Two drive arms of a wheeled robot hinge side by side in the middle of its base plate. Please design what carries their hinge pins; we need 300 a year.

Datum: the point midway between the two hinge pins and midway along them.
- The pins are 10 mm, level and parallel, 28 mm apart, and run fore and aft.
- Each pin turns in two bought flanged bushes, one from each end: 12 mm outside, 10 mm long including an 18 x 1 mm flange.
- The arms' cheeks have their inner faces 94 mm apart. Leave 0.3 mm of play at each end.
- The base plate, 6 mm steel, has its top 24 mm below the pins' axes. It may be drilled from below.
- The motors' ends swing to within 30 mm of the centre plane on both sides.

Each wheel can push 137 N fore or aft at the floor, 172 mm out from its pin and 100 mm below it. The wheels must stay parallel, and square to the base. Floors are mopped.

Both pins go in one piece of 6061-T6, so the wheels' alignment depends on two bores milled in one block and not on two brackets. The length follows from the cheeks: 94 - 2 x (1 + 0.3) = 91.4 mm.

A wheel's push turns the arm against its bushes, whose middles lie 82 mm apart: 137 x 172 / 82 = 287 N sideways. It acts at the floor, 100 mm below the pins, which adds 137 x 100 / 82 = 167 N up or down. Together they make 332 N, or 3.7 MPa on 10 x 9 mm of bush. The block can therefore be small. At 50 mm wide it leaves 5 mm to each motor and 5 mm of wall outside each 12 mm bore. It is 40 mm high, with 10 mm over the bores.

Four M5 holes in the foot, 32 x 64 mm apart and 12 mm deep, stop 6 mm short of the bores. Bolts alone would let the block turn within their clearance, so two 5 mm dowels locate it. One sits in a round hole. The other sits in a slot 5.03 mm wide and 7 mm long, which takes up error in their distance. Bore edges have 0.5 mm chamfers to lead the bushes in.

The part in build123d (millimetres):

```python
"""Pivot block. Carries both arms, so that their wheels run parallel, and is dowelled to the base plate. About the middle of its bores, which run along z; y is up."""

from build123d import *

BASE_T = 6
CASTOR_H = 70
DECK = CASTOR_H + BASE_T
ARM_HALF = 47
PIVOT_X = 14
PIVOT_Z = 100
BUSH_D = 12
BUSH_T = 1
END_PLAY = 0.3
BLOCK_L = 2 * (ARM_HALF - BUSH_T - END_PLAY)
BLOCK_W = 50
BLOCK_H = 40
BLOCK_SCREWS = (32, 64)
BLOCK_TAP = 12
DOWEL_D = 5
DOWEL_DEEP = 10
DOWEL_SLOT = (7, DOWEL_D + 0.03)  # one dowel places the block; the other stands in this slot, and only keeps it from turning
SIDES = (1, -1)  # the robot's left, then its right
BLOCK_FOOT = Plane.XZ.offset(PIVOT_Z - DECK)  # in the block
BLOCK_BOLTS = [(side * BLOCK_SCREWS[0] / 2, end * BLOCK_SCREWS[1] / 2) for end in (-1, 1) for side in SIDES]
DOWELS = [(0, end * BLOCK_SCREWS[1] / 2) for end in (-1, 1)]

with BuildPart() as block:
    with Locations((0, DECK - PIVOT_Z + BLOCK_H / 2)):
        Box(BLOCK_W, BLOCK_H, BLOCK_L)
    with GridLocations(2 * PIVOT_X, 0, 2, 1):
        Hole(BUSH_D / 2)
    chamfer(block.edges().filter_by(GeomType.CIRCLE), 0.5)
    with Locations(BLOCK_FOOT):
        with Locations(*BLOCK_BOLTS):
            Hole(2.5, BLOCK_TAP)
        with Locations(DOWELS[0]):
            Hole(DOWEL_D / 2, DOWEL_DEEP)
    with BuildSketch(BLOCK_FOOT):
        with Locations(DOWELS[1]):
            SlotOverall(*DOWEL_SLOT, rotation=90)
    extrude(amount=-DOWEL_DEEP, mode=Mode.SUBTRACT)

result = block.part
```
